Requirements for the grey outer skin on each side wall of a card robot rabbit; two a year, one left and one right.

- The wall is 204 mm wide and reaches from 40 to 244 mm above the floor. The skin must not show past its front or rear corner.
- Two round sensor cans, 16 mm in diameter and 26 mm apart about the wall's middle, come through at 141 mm height in 16.8 mm holes. Nothing may cover them.
- A motor case juts 0.5 mm out of the wall directly below its lower edge.
- A wheel turns 2.5 mm outside the wall.
- A lid is hinged just inside the wall's top. Its hinge strip stands upright to 246 mm before it folds inward, and this upright part should be hidden from the side.
- Indoor use; no load but touch.

Only colour and cover are asked for, so this is 0.3 mm grey craft paper, laser-cut and glued on. It takes little of the 2.5 mm beside the wheel: 2.2 mm stay free.

The sheet is 200 mm wide, 2 mm short of the wall's outer corner at each end, so no edge peeps round the front or back. It starts at 40 mm, level with the wall's lower edge, because the motor case juts out just below. It ends at 247 mm: the top 3 mm stand free above the wall and hide the upright part of the lid's hinge.

The two holes are 17 mm, slightly larger than the wall's 16.8 mm, so a small gluing error does not bring paper over a can. Everything is symmetrical about the middle, so one pattern serves left and right.

CAD program (CadQuery, mm):

```python
"""Side facing."""

import cadquery as cq

PAPER = 0.3
SIDE_FACING = (200, 40, 247)
SIDE_RANGER_Z = 141
SIDE_FACING_HOLE = 17
CAN_SPACING = 26


def facing(width, bottom, top):
    return cq.Workplane("XY", origin=(0, bottom, 0)).box(
        width, top - bottom, PAPER, centered=(True, False, False)
    )


holes = (
    cq.Workplane("XY", origin=(0, SIDE_RANGER_Z, 0))
    .rarray(CAN_SPACING, 1, 2, 1)
    .circle(SIDE_FACING_HOLE / 2)
    .extrude(PAPER)
)

result = facing(*SIDE_FACING).cut(holes)
```
